The third reduction of a small servo runs through this wheel, with 0.14 N m at stall and up to 194 rpm, greased. An 8-tooth hardened pinion (module 0.3, pressure angle 25°, shift +0.4) drives it 4.25:1 at 6.3 mm centres; with a face that fills the height, flank pressure is estimated at 820 MPa in steady use and 1,450 MPa at stall. It sits on another hardened pinion, on a seat 4.02 mm across and 1.3 mm long, to which the pinion's ten teeth are ground down and which ends in a shoulder. From the seat's lower end, one wheel passes below at −0.2 mm and another above at +1.6 mm, and a 3.6 mm shaft stands 7.4 mm from the axis. Yearly need: 200,000.

Flank pressure decides the material. Brass starts to yield near 550 MPa, below even the steady 820, so this wheel is C45, quenched and tempered to 50 HRC. It is a flat disc, so it is blanked from strip, reamed and hobbed while soft.

34 teeth give 4.25:1, and with 8 they fit 6.3 mm exactly. The shift of −0.4 balances the pinion's. The face of 1.2 mm leaves 0.3 mm to the wheels above and below. At the root, 140 / 5.1 = 27.5 N gives 27.5 / (1.2 × 0.3) = 76 MPa, or about 260 with form and notch. The tip circle of 10.56 mm clears the shaft by 0.3.

Hardening moves the bore, so it is ground to 4.0 mm afterwards. The press on the seat is only 0.02 mm, because hard steel doesn't give way to the seat's teeth as brass would.

CAD program (build123d, mm):

```python
"""Third wheel; z = 0 is its lower face, 0.1 mm above the seat's lower end."""

from collections import namedtuple
from math import acos, cos, pi, radians, sin, tan
from build123d import *

DRAFT = 0.5
LEAD_IN = 0.3
EDGE_BREAK = 0.1
FAST_MODULE, LAST_MODULE = 0.3, 0.4
Gear = namedtuple("Gear", "module teeth shift addendum thinning")
PRESSURE_ANGLE = 25
FAST_SHIFT = 0.4
LAST_SHIFT = 0.35
LAST_STUB = 0.9
LAST_THINNING = 0.015
THINNING = 0.02
THIRD_WHEEL = Gear(FAST_MODULE, 34, -FAST_SHIFT, 1, THINNING)
THIRD_PINION = Gear(LAST_MODULE, 10, LAST_SHIFT, LAST_STUB, LAST_THINNING)
STEEL_FIT = 0.02
Pinion = namedtuple("Pinion", "gear length seat_d seat_length fit lead_in")
THIRD = Pinion(THIRD_PINION, 5.0, 4.0, 1.3, STEEL_FIT, LEAD_IN)
THIRD_FACE = 1.2


def lean(height, angle=DRAFT):
    return height * tan(radians(angle))


def tip_d(gear):
    return gear.module * (gear.teeth + 2 * gear.addendum + 2 * gear.shift)


def root_d(gear):
    return gear.module * (gear.teeth - 2.5 + 2 * gear.shift)


def tooth_gaps(gear):
    """All the gaps of an involute gear whose first tooth points along +x."""
    angle = radians(PRESSURE_ANGLE)
    base_r, root_r, out_r = gear.module * gear.teeth / 2 * cos(angle), root_d(gear) / 2, tip_d(gear) / 2 + 0.01
    thickness = gear.module * (pi / 2 + 2 * gear.shift * tan(angle)) - gear.thinning

    def flank(r, side):
        rolled = acos(min(base_r / r, 1))
        half_tooth = thickness / (gear.module * gear.teeth) + tan(angle) - angle - (tan(rolled) - rolled)
        turn = side * (pi / gear.teeth - half_tooth)
        return r * cos(turn), r * sin(turn)

    start_r = max(base_r, root_r)
    with BuildSketch() as gap:
        with BuildLine():
            for side in (-1, 1):
                ThreePointArc(flank(start_r, side), flank(0.6 * start_r + 0.4 * out_r, side), flank(out_r, side))
                if start_r > root_r:
                    Line(flank(root_r, side), flank(start_r, side))
            ThreePointArc(flank(root_r, -1), (root_r, 0), flank(root_r, 1))
            ThreePointArc(flank(out_r, -1), (out_r, 0), flank(out_r, 1))
        make_face()
    with BuildSketch() as gaps:
        with PolarLocations(0, gear.teeth, start_angle=180 / gear.teeth):
            add(gap.sketch)
    return gaps.sketch


def half_section(*points):
    """A section in (radius, z), to revolve about z."""
    with BuildSketch(Plane.XZ) as section:
        Polygon(*points, align=None)
    return section.sketch


def socket(d, depth, lead_in, angle=0):
    """A bore that goes down from z = 0, with its lead-in; with an angle of draft, d is its narrow end."""
    mouth_r = d / 2 + lean(depth - lead_in, angle)
    with BuildPart() as bore:
        revolve(half_section((0, 0), (0, -depth), (d / 2, -depth), (mouth_r, -lead_in), (mouth_r + lead_in, 0)), Axis.Z)
    return bore.part


gear = THIRD_WHEEL
face = THIRD_FACE
bore = THIRD.seat_d

with BuildPart() as wheel:
    with BuildSketch():
        Circle(tip_d(gear) / 2)
        add(tooth_gaps(gear), mode=Mode.SUBTRACT)
    extrude(amount=face)
    with Locations((0, 0, face)):
        add(socket(bore, face, EDGE_BREAK), mode=Mode.SUBTRACT)

result = wheel.part
```
